- Leads 150 L/s of oily gas from an inlet pipe into the inside of a filter cartridge, and anchors the cartridge's clamp.
- Datum: upper face of the cartridge seat, a plate 10 thick with an 89.3 hole.
- Below: the inlet pipe, 88.9 x 3.2, ends inside that hole, 5 under the datum.
- Around: the cartridge has 92 holes in its ends and 157 clear inside. Its top end reaches down to 266 above the datum, and this part must stay below that.
- Inside, near the top: a clamp bridge 10 thick, 50 wide and 82.1 long, upper face 227 above the datum, welded at its two ends. It pulls upward with 3 kN.
- Liquid that collects on the seat inside the cartridge must run back down the inlet.
- Gas up to 80 C. 600 a year.

Using the inlet's own tube size, 88.9 x 3.2 in S235, lets this pipe butt on the inlet pipe inside the seat's hole. It is sawn to 240, which ends 235 above the seat and leaves 8 mm of bore above the bridge for its welds.

Two opposite windows, 200 x 50, are milled through. Together they open 18,900 mm2 against 5,350 in the bore, so gas slows from 28 to about 8 m/s before it meets the filter. Their ends are round, so that a milling cutter can follow them.

The sills lie 2 below the seat's face, so liquid drains into the pipe. Between the windows two webs remain, about 81 x 3.2 each. At 3 kN they carry 3,000 / 520 = 6 MPa. The bridge's ends go above these webs, which keeps the pull in line.

The part in CadQuery (millimetres):

```python
"""Standpipe.

z = 0 is its lower end, 5 below the seat's upper face.
SEAT_Z and STANDPIPE_Z are heights above the outer face of the housing's floor.
"""

import cadquery as cq

HEAVY_T = 10
PIPE_D, PIPE_WALL = 88.9, 3.2
PIPE_BORE = PIPE_D - 2 * PIPE_WALL
SEAT_Z = 36
SEAT_TOP = SEAT_Z + HEAVY_T
STANDPIPE_Z, STANDPIPE_L = SEAT_Z + HEAVY_T / 2, 240  # butts on the inlet pipe inside the seat
WINDOW_L, WINDOW_W, SILL_DROP = 200, 50, 2  # the sills lie below the seat's face, so the dirty side drains back to the pump
WINDOW_AT = SEAT_TOP - SILL_DROP + WINDOW_L / 2 - STANDPIPE_Z


def ring(outside, bore, height):
    """A ring or tube standing on z = 0."""
    return cq.Workplane("XY").circle(outside / 2).circle(bore / 2).extrude(height)


window = (
    cq.Workplane("XZ")
    .center(0, WINDOW_AT)
    .slot2D(WINDOW_L, WINDOW_W, 90)
    .extrude(PIPE_D, both=True)
)

result = ring(PIPE_D, PIPE_BORE, STANDPIPE_L).cut(window)
```
